This bracket holds a robot's arm above its moving carriage. Sizes are from the carriage's top: x to the right from its centre line, y to the rear from the arm's back face, z up.

- Carriage: 122 mm wide, M6 screws at x = ±36, y = 26 and 52; two 5 mm pins at x = ±22, y = 31.
- Arm: 90 mm high, centre at z = 137; M6 threads at x = -30, 30, 90 and 140, z = 102 and 172; at z = 102 also a 5 mm pin hole at x = 0 and a slot for a second 5 mm pin at x = 120, 7 mm long in x.
- Arm and head hang to the right and roll the foot with 30 N m.
- A table with parts boxes begins at x = 153 and reaches z = 21. The bracket sweeps past it.
- A cable tray crosses behind the arm from z = 160 up, starting at y = 16.
- It also carries two air units, 15 mm thick, on M4 screws 28 mm apart, and a cable bracket on its left side (M4, y = 26 and 50, z = 28).
- The arm's earth wire is screwed to the foot (M5 thread, x = 0, y = 38).
- 100 a year.

The arm wants support far to the right, but the table is in the way low down. So the foot ends at x = 124, 29 mm short of the table, and the side slants out at 30° above the boxes, then steps out to x = 192.

One piece, cut from 65 mm 6061 plate, avoids joints between arm and carriage. It is an angle: a 14 mm face for the arm, an 8 mm foot and two 8 mm ribs, open at the back and top. A key reaches the arm's and the foot's screws from there, and the air units sit in the hollow, on two rows of M4 threads at 28 mm pitch.

The 30 N m tips the foot over the carriage's right edge at x = 61. The left screws, 97 mm away, take 30,000 x 97 / (2 x (97² + 25²)) = 145 N each, which is little for M6.

The ribs stop at z = 159.5, just under the cable tray. Two pressed pins locate the arm.

The part in build123d (millimetres):

```python
"""Riser. An angle bracket, open at the back and the top: a face for the arm, a foot and two ribs."""

import math
from types import SimpleNamespace
from build123d import *

CLEARANCE = {2: 2.4, 3: 3.4, 4: 4.5, 5: 5.5, 6: 6.6}  # ISO 273 medium
DOWEL_PRESS = 4.98
DOWEL_SLIP = 5.02
DOWEL_SLOT = 7  # the second of two dowels goes into a slot this long
LEAD_IN = 0.5
PLATE_T = 18
CHANNEL_PLAY = 0.08
LIMIT_AFTER = 1  # a limit sensor trips so far past the end of the stroke
HOME_AFTER = 50
FLAG_L = 8
FLAG_TAIL = 16
XM = SimpleNamespace(
    name="X", length=659, half=60, height=71, sleeve=106, stroke=400, drawn=308, slider=120, slider_half=61, slider_top=82,
    floor=5, seat=14, rails=(-38, 38), rail_from=66, rail_length=570, block_screw=4, block_across=26, block_seat=45,
    axis=37, screw_d=16, lead=16, thread=582, journal=12, journal_l=31, drive_d=10, drive_l=15, far_journal=10,
    nut_d=32, nut_l=28, flange_d=53, flange_t=10, flange_flats=38, nut_circle=42, nut_turn=90,
    bearing=(12, 28, 8), far_bearing=(10, 26, 8), spacer_d=16, shoulder_d=24, lock_nut=(19, 8), retainer=(38, 38),  # 7001 and 6000
    housing=63, end_block=16, channel=30, chamber=36, window=(4, 40, 28), feet=(22, 50), foot_y=(-20, 20),
    overtravel=14, buffer=(10, 16), buffer_at=(24.5, 58), motor_turn=180, outlets=[(12, -20), (-12, -60)],
    motor=60, motor_l=70, motor_flange=6, pilot=50, motor_circle=70, motor_screw=4, shaft=(14, 30), coupling=(32, -2, 30), clamp_screw=3,
    sensor_y=23.5, sensor_z=5, wire_y=9, lead_clamps=range(130, 551, 140),
    cover_screws=(55, 651), cover_screw_y=18, cover_screw=10, crown=45, shoulder=52,
    ports=[(54.5, 5.5), (42, 65.5)], sleeve_screws=(22, 39),
    motor_plate=[(46, 8.5), (57.75, 16), (57.75, 45), (28, 68)])
YM = SimpleNamespace(  # the arm's cover screws go into the screw's two bearing blocks, which leave the slider a stroke of 500
    name="Y", length=736, half=45, height=70, sleeve=113, stroke=500, drawn=564, slider=116, slider_half=47, slider_top=78,
    floor=8, seat=8, rails=(0,), rail_from=68, rail_length=650, block_screw=5, block_across=41, block_seat=41,
    axis=46, screw_d=12, lead=20, thread=660, journal=8, journal_l=27, drive_d=6, drive_l=21, far_journal=8,
    nut_d=24, nut_l=30, flange_d=44, flange_t=8, flange_flats=28, nut_circle=34, nut_turn=0,
    bearing=(8, 22, 7), far_bearing=(8, 22, 7), spacer_d=12, shoulder_d=18, lock_nut=(14, 6.5), retainer=(38, 28),  # 708 and 608
    housing=64, end_block=14, channel=28.5, chamber=23, window=(4, 44, 16), feet=(22, 52), foot_y=(-8, 20),
    overtravel=9, buffer=(8, 12), buffer_at=(24, 35), motor_turn=90, outlets=[(0, -23), (0, -62)],
    motor=40, motor_l=72, motor_flange=5, pilot=30, motor_circle=46, motor_screw=3, shaft=(8, 25), coupling=(19, -1, 26), clamp_screw=2,
    sensor_y=-34, sensor_z=14, wire_y=-21.5, lead_clamps=range(110, 631, 130),
    cover_screws=(77, 727), cover_screw_y=10, cover_screw=8, crown=24, shoulder=52,
    ports=[(39.5, 5.5), (39.5, 49.5)], sleeve_screws=(19, 31),
    motor_plate=[(30, 12.5), (42.75, 14), (42.75, 36), (19, 67.5)])
for module in (XM, YM):  # where the slider's centre meets the buffers, and where the limit, home and limit sensors stand
    module.first = module.housing + module.buffer[1] + module.slider / 2
    module.last = module.first + module.stroke + 2 * module.overtravel
    braking = module.overtravel - LIMIT_AFTER
    near_limit = module.first + braking + module.slider / 2 - FLAG_TAIL
    module.sensors = (near_limit, near_limit + HOME_AFTER, module.last - braking + module.slider / 2 + FLAG_L)
    module.housing_half = module.channel - CHANNEL_PLAY / 2
    module.inward = -math.copysign(1, module.sensor_y)
X_REAR = 738  # the X body's motor end
ARM_LEFT, ARM_Z = -44, 247  # the Y body's motor end, and the arm's centre line
SLIDER_Y = X_REAR - XM.drawn
ADAPTER_T = 10
RISER_Z = PLATE_T + XM.slider_top + ADAPTER_T
RISER_SCREWS = [(x, y) for x in (-36, 36) for y in (26, 52)]
RISER_DOWELS = [(-22, 31), (22, 31)]
RISER_LEFT, RISER_FOOT, RISER_RIGHT, RISER_H, RISER_D, RISER_SLANT = -61, 124, 192, 180, 60, 30
RISER_SHOULDER, RISER_BLEND, RISER_FACET = 88, 12, 9
RISER_FACE, RISER_WALL, RISER_CORNER = 14, 8, 11
RISER_HOLES = [(-30 + 28 * k, z) for z in (14, 75) for k in range(6)]
Y_MOUNTS = [(x - ARM_LEFT, y) for x in (-30, 30, 90, 140) for y in (-35, 35)]
Y_DOWELS = [(x - ARM_LEFT, -35) for x in (0, 120)]
RISER_EARTH = (0, 38)
LINK_H = 36
SHEET_T = 2
UPPER = SimpleNamespace(name="Upper", width=45, links=23, resting=9, moving=457, studs=9, at=(99, 475, 290), turn=0, fixed_on="arm", carried_by="head",
                        lanes=dict(down=-12, vacuum=-4, up=4, switches=11))
LOWER_BRACKET_SCREWS = [(y, 138) for y in (456, 480)]
UPPER_TRAY_Z = UPPER.at[2] - LINK_H / 2
LEFT = (-1, 0, 0)
RIGHT = (1, 0, 0)
FRONT = (0, -1, 0)
UP = (0, 0, 1)
DOWN = (0, 0, -1)
ABOVE, BELOW = (Align.CENTER, Align.CENTER, Align.MIN), (Align.CENTER, Align.CENTER, Align.MAX)


def facing(way, points):
    """Places at the points whose z looks that way, out of the face."""
    return [Plane(origin=p, z_dir=way, x_dir=(0, 1, 0) if way[0] else (1, 0, 0)).location for p in points]


def outline(points):
    """A face within the corners, whichever way round they run."""
    area = sum(a[0] * b[1] - b[0] * a[1] for a, b in zip(points, points[1:] + points[:1]))
    return Face(Wire.make_polygon(points if area > 0 else points[::-1]))


def block(x, y, z, mode=Mode.ADD):
    with Locations((min(x), min(y), min(z))):
        Box(abs(x[1] - x[0]), abs(y[1] - y[0]), abs(z[1] - z[0]), align=Align.MIN, mode=mode)


def rod(d, start, end, mode=Mode.ADD):
    with Locations((0, 0, min(start, end))):
        Cylinder(d / 2, abs(end - start), align=ABOVE, mode=mode)


def bore(d, depth, lead_in=0.0):
    rod(d, -depth, 0, Mode.SUBTRACT)
    if lead_in:
        Cone(d / 2, d / 2 + lead_in, lead_in, align=BELOW, mode=Mode.SUBTRACT)


def dowel_seats(way, points, depth):
    """A reamed hole for the first dowel, and for the second a slot that points at it."""
    with Locations(facing(way, points[:1])):
        bore(DOWEL_SLIP, depth, LEAD_IN)
    face = Plane(origin=points[1], x_dir=Vector(points[1]) - Vector(points[0]), z_dir=way)
    run = (DOWEL_SLOT - DOWEL_SLIP) / 2
    with Locations(face.location):
        block((-run, run), (-DOWEL_SLIP / 2, DOWEL_SLIP / 2), (-depth, 0), Mode.SUBTRACT)
        with Locations((-run, 0), (run, 0)):
            bore(DOWEL_SLIP, depth)


def corners_at(sketch, points):
    return [v for v in sketch.vertices() if any(math.dist((v.X, v.Y), p) < 0.01 for p in points)]


XM.frame = Plane(origin=(0, X_REAR, PLATE_T), x_dir=FRONT, z_dir=UP).location
YM.frame = Plane(origin=(ARM_LEFT, SLIDER_Y, ARM_Z), x_dir=RIGHT, z_dir=FRONT).location

slant, wall = math.radians(RISER_SLANT), RISER_WALL
knee = (RISER_RIGHT - RISER_FOOT) / math.tan(slant)
inner = [(RISER_LEFT + wall, wall), (RISER_FOOT - wall / math.cos(slant) + wall * math.tan(slant), wall), (RISER_RIGHT - wall, knee + wall * math.tan(slant / 2))]
with BuildPart() as riser:
    with BuildSketch(Plane.XZ) as face:
        armpit = (RISER_FOOT + RISER_SHOULDER * math.tan(slant), RISER_SHOULDER)
        add(outline([(RISER_LEFT, 0), (RISER_FOOT, 0), armpit, (RISER_RIGHT, RISER_SHOULDER), (RISER_RIGHT, RISER_H), (RISER_LEFT, RISER_H)]))
        fillet(corners_at(face, [armpit]), RISER_BLEND)
    extrude(amount=-RISER_D)
    chamfer([e for e in riser.edges().group_by(Axis.Y)[0] if RISER_FOOT < e.center().X < RISER_RIGHT - 1], RISER_FACET)
    with BuildSketch(Plane.XZ.offset(-RISER_FACE)) as hollow:
        add(outline([*inner, (RISER_RIGHT - wall, RISER_H), (RISER_LEFT + wall, RISER_H)]))
        fillet(corners_at(hollow, inner), RISER_CORNER)
    extrude(amount=-RISER_D, mode=Mode.SUBTRACT)
    block((RISER_LEFT, RISER_RIGHT), (RISER_FACE, RISER_D), (UPPER_TRAY_Z - SHEET_T - RISER_Z - 0.5, RISER_H), Mode.SUBTRACT)
    with Locations(facing(FRONT, [(x, 0, z) for x, z in RISER_HOLES])):
        bore(4, RISER_FACE)
    for d, lead_in, places in ((CLEARANCE[6], 0, Y_MOUNTS), (DOWEL_PRESS, LEAD_IN, Y_DOWELS)):
        with Locations(facing(FRONT, [(ARM_LEFT + x, 0, ARM_Z - RISER_Z + z) for x, z in places])):
            bore(d, RISER_FACE, lead_in)
    for d, places in ((CLEARANCE[6], RISER_SCREWS), (5, [RISER_EARTH])):
        with Locations(facing(DOWN, [(x, y, 0) for x, y in places])):
            bore(d, wall)
    dowel_seats(DOWN, [(x, y, 0) for x, y in RISER_DOWELS], wall)
    with Locations(facing(LEFT, [(RISER_LEFT, y - SLIDER_Y, z - RISER_Z) for y, z in LOWER_BRACKET_SCREWS])):
        bore(4, wall)

result = riser.part
```
